Design the last reduction gear before the output of a boat servo; it spins on a fixed, hardened 1.0 mm pin at up to 310 rpm and passes 37 mN m when the rudder jams. From the 2.78 mm gear end that it stands on, its driver (11 teeth, module 0.25, 25°, 3.47 mm across) spans -0.3 to 2.3 mm and the output gear (23 teeth, module 0.4, 25°, 9.8 mm across) spans 2.3 to 5.4 mm, both on one axis 6.0 mm from the pin, with a fixed thrust face above at 5.55 mm. Greased, damp surroundings, 30,000 a year, at toy prices.

Jamming sets the material. The small end has seven teeth at a pitch radius of 1.4 mm, so 37 mN m puts about 26 N on them. On a 3.1 mm face that is an estimated 60 to 75 MPa at the root, too near the limit of plain acetal. Glass-filled nylon carries it and still moulds in one shot, where a cut metal gear would break the price.

The pinion's profile is shifted outward by 0.4 modules, which thickens the teeth and leaves 0.52 mm round the 1.03 mm bore. It reaches 5.4 mm, covering the whole output face with 0.15 mm of end float above.

The wheel has 37 teeth and is 2.0 mm thick. A ring-shaped pocket in its underside leaves a 1.3 mm web, so that thick plastic does not sink and pull the teeth out of round. The gates enter in the pocket's floor, clear of the running face.

The part in CadQuery (millimetres):

```python
"""Third gear."""

import math
import cadquery as cq

LEAD_IN = 0.15  # chamfer of bores, pins and lips
DECK_Z, DECK_T = 14.0, 0.8  # underside and thickness of the gear deck
MESHES = [(0.2, 9, 47), (0.2, 11, 49), (0.25, 11, 37), (0.4, 7, 23)]  # module, pinion, wheel
BACKLASH, SWELL = 0.03, 0.04  # of each mesh, and more on gear 1's nylon wheel, which grows in a damp hull
PROFILES = [(20, 0.5, 0.9, 1.05, 0.3), (20, 0.5, 0.95, 1.15, 0.25), (25, 0.6, 0.83, 1.2, 0.15), (25, 0.4, 0.85, 1.15, 0.15)]
FACE = [0.8, 1.0, 2.0, 3.1]  # of the wheels of gears 1 to 3 and the output gear
FACE_GAP = 0.3
PAD_H = 0.2
GEAR_Z = [DECK_Z + DECK_T + PAD_H + sum(FACE[:k]) + k * FACE_GAP for k in range(len(FACE))]  # undersides
GEAR_TOP = [GEAR_Z[2], GEAR_Z[3], GEAR_Z[3] + FACE[3]]  # gear 3 stands on gear 1, and the output gear on gear 2
PIN_D = 1.0
RUNNING = 0.03
WEB, RIM_W, WEB_HUB_D, WEB_DRAFT = 1.3, 1.7, 3.2, 4  # what the pocket in a thick wheel leaves


def polar(r, degrees):
    return r * math.cos(math.radians(degrees)), r * math.sin(math.radians(degrees))


def tip_radius(mesh, pinion):
    (module, small, large), (_, shift, small_tip, large_tip, _) = MESHES[mesh], PROFILES[mesh]
    return module * (small / 2 + shift + small_tip if pinion else large / 2 - shift + large_tip)


def teeth(z, mesh, pinion, toward):
    """The involute outline of a mesh's pinion or wheel. A wheel has a tooth, a pinion a gap, toward its mate."""
    module, count = MESHES[mesh][0], MESHES[mesh][1 if pinion else 2]
    degrees, shift, _, _, root_gap = PROFILES[mesh]
    shift, alpha, pitch = shift if pinion else -shift, math.radians(degrees), 360 / count
    base, tip = module * count / 2 * math.cos(alpha), tip_radius(mesh, pinion)
    root = module * (sum(MESHES[mesh][1:]) / 2 - root_gap) - tip_radius(mesh, not pinion)
    thinning = BACKLASH / 2 + (SWELL if mesh == 0 and not pinion else 0)
    thickness = math.pi / 2 + 2 * shift * math.tan(alpha) - thinning / module
    involute = lambda angle: math.tan(angle) - angle
    pressure = lambda r: math.acos(min(base / r, 1))
    half = lambda r: math.degrees(thickness / count + involute(alpha) - involute(pressure(r)))
    # The root is one full round, tangent to both flanks at the radius heel
    heel = root
    for _ in range(20):
        gap = math.radians(pitch / 2 - half(heel))
        heel = root / math.cos(gap) + heel * math.tan(gap) * math.tan((math.pi / 2 - pressure(heel) - gap) / 2)
    foot = max(base, heel)
    radii = [foot + (tip - foot) * (k / 4) ** 1.5 for k in range(5)]
    first = toward + pinion / 2 * pitch
    outline = cq.Workplane("XY", origin=(0, 0, z)).moveTo(*polar(heel, first - half(foot)))
    for k in range(count):
        middle = first + k * pitch
        rising = [polar(r, middle - half(r)) for r in radii]
        falling = [polar(r, middle + half(r)) for r in reversed(radii)]
        if heel < base:
            outline = outline.lineTo(*rising[0])
        outline = (
            outline.spline(rising[1:], includeCurrent=True)
            .threePointArc(polar(tip, middle), falling[0])
            .spline(falling[1:], includeCurrent=True)
        )
        if heel < base:
            outline = outline.lineTo(*polar(heel, middle + half(base)))
        outline = outline.threePointArc(polar(root, middle + pitch / 2), polar(heel, middle + pitch - half(foot)))
    return outline.close()


def web_pocket(k):
    """A ring in a wheel's underside, cored out to even its walls."""
    inner, outer, depth = WEB_HUB_D / 2, tip_radius(k, False) - RIM_W, FACE[k] - WEB
    draft = depth * math.tan(math.radians(WEB_DRAFT))
    return (
        cq.Workplane("XZ")
        .polyline([(inner, 0), (outer, 0), (outer - draft, depth), (inner + draft, depth)])
        .close()
        .revolve(360, (0, 0), (0, 1))
    )


k = 2
bore = PIN_D

toward = 180 * (k == 2)
wheel = teeth(0, k, False, toward).extrude(FACE[k])
pinion = teeth(FACE[k], k + 1, True, 180 * (k != 1)).extrude(GEAR_TOP[k] - GEAR_Z[k] - FACE[k])

result = (
    wheel.union(pinion)
    .cut(web_pocket(k))
    .faces("<Z")
    .workplane(origin=(0, 0, 0))
    .cskHole(bore + RUNNING, bore + 2 * LEAD_IN, 90)
)
```
